- The backbone of a robot's steered front fork. Datum: the kingpin's axis, x rearward, y sideways.
- Fixed to it for good: the 30 mm kingpin at (0, 0), a 16 mm spring post at (110, 0) and a 30 mm stop pin at (−170, 0).
- A spring's support, 80 across, stands on top round the kingpin.
- Two upright cheeks run along its underside as ribs, 34 deep: y = −37 to −27 and y = 27 to 47. The thicker one also meets its front edge at x = −326.
- Room: the front wheels' faces are at y = ±60. A fixed wall stands 145 behind the kingpin, and the fork swings 60 degrees each way.
- Load: when the fork is let go against its stop, up to 1,040 N m comes in from the front end, in the plane of the floor, and leaves through the stop pin. The stop meets that pin 86 above this piece's top.
- 300 a year.

The pins and cheeks are welded to this piece, and the load mostly bends it in its own plane. That suits a flat plate, laser cut from 10 mm S355, with the holes cut 0.3 mm over the pins so that they locate themselves for welding.

It is 90 wide. The 80 mm spring support then stands fully on it, and 15 mm stays free to each wheel.

The weakest place is the stop pin's hole. With 30.3 mm cut from 90, the section modulus is 12,985 mm³, so 1,040 N m gives 80 MPa in the plate's own plane, even without the ribs.

The ribs are needed all the same, because the stop pushes the pin 91 above the plate's middle. 1,040 N m at 170 mm is 6,118 N, which tilts the pin with 557 N m. The ribs' inner faces, 54 apart, hold against that with 10.3 kN each, 12 mm from the pin. This bends the plate with 248 MPa, counted over a strip only as wide as the pin; S355 yields at 355. From there to the kingpin, plate and ribs together take the twist with about 118 MPa of shear. The plate alone would see about 200, nearly its yield in shear.

Behind the kingpin only the spring post needs support, so the tail narrows to 36. It ends at x = 130, which leaves nearly 15 mm to the fixed wall when the fork swings.

The front edge is square to the plate for the butt weld of the thick cheek, and its corner at (−326, 45) is sharp, so 18 of the cheek's 20 mm meet it. Rounded by 6 mm like the other front corner, it would end the straight edge at y = 39, and only 12 mm would meet.

The part in build123d (millimetres):

```python
"""Steering tongue."""

import math
from build123d import *

THICK = 10
WELD_PLAY = 0.3  # round a piece that is welded into a cut hole
TONGUE_HALF = 45
STOP_R = 170
STOP_PIN_D = 30
PIN_D = 16
SPRING_ARM = 110
TILLER_X = -368
TONGUE_GAP = 42


def contour(corners, close=True):
    """Lines through the corners (x, y), rounded where one has a radius as its third number."""
    edges, ends = [], []
    for k, corner in enumerate(corners):
        p = Vector(corner[:2])
        if len(corner) < 3 or not corner[2]:
            ends.append((p, None, p))
            continue
        a, b = ((Vector(corners[j % len(corners)][:2]) - p).normalized() for j in (k - 1, k + 1))
        half = math.radians(a.get_angle(b)) / 2
        reach = corner[2] / math.tan(half)
        ends.append((p + a * reach, p + (a + b).normalized() * (corner[2] / math.sin(half) - corner[2]), p + b * reach))
    for k, (start, middle, end) in enumerate(ends):
        if middle is not None:
            edges.append(Edge.make_three_point_arc(start, middle, end))
        following = ends[(k + 1) % len(ends)][0]
        if (close or k < len(ends) - 1) and (following - end).length > 1e-6:
            edges.append(Edge.make_line(end, following))
    return Wire(edges)


def outline(corners):
    face = Face(contour(corners))
    return face if face.normal_at().Z > 0 else -face


def plate(corners, thickness, holes=(), windows=()):
    """A flat cut piece; holes are (x, y, diameter)."""
    with BuildPart() as piece:
        with BuildSketch():
            add(outline(corners))
            for x, y, d in holes:
                with Locations((x, y)):
                    Circle(d / 2, mode=Mode.SUBTRACT)
            for window in windows:
                add(outline(window) if isinstance(window, list) else window, mode=Mode.SUBTRACT)
        extrude(amount=thickness)
    return piece.part


h, tail, front = TONGUE_HALF, SPRING_ARM + 20, TILLER_X + TONGUE_GAP
corners = [(tail, -18, 15), (tail, 18, 15), (45, h, 30), (front, h), (front, -h, 6), (45, -h, 30)]  # sharp where the thick cheek is butt welded

result = plate(corners, THICK, [(0, 0, 30 + WELD_PLAY), (SPRING_ARM, 0, PIN_D + WELD_PLAY), (-STOP_R, 0, STOP_PIN_D + WELD_PLAY)])
```
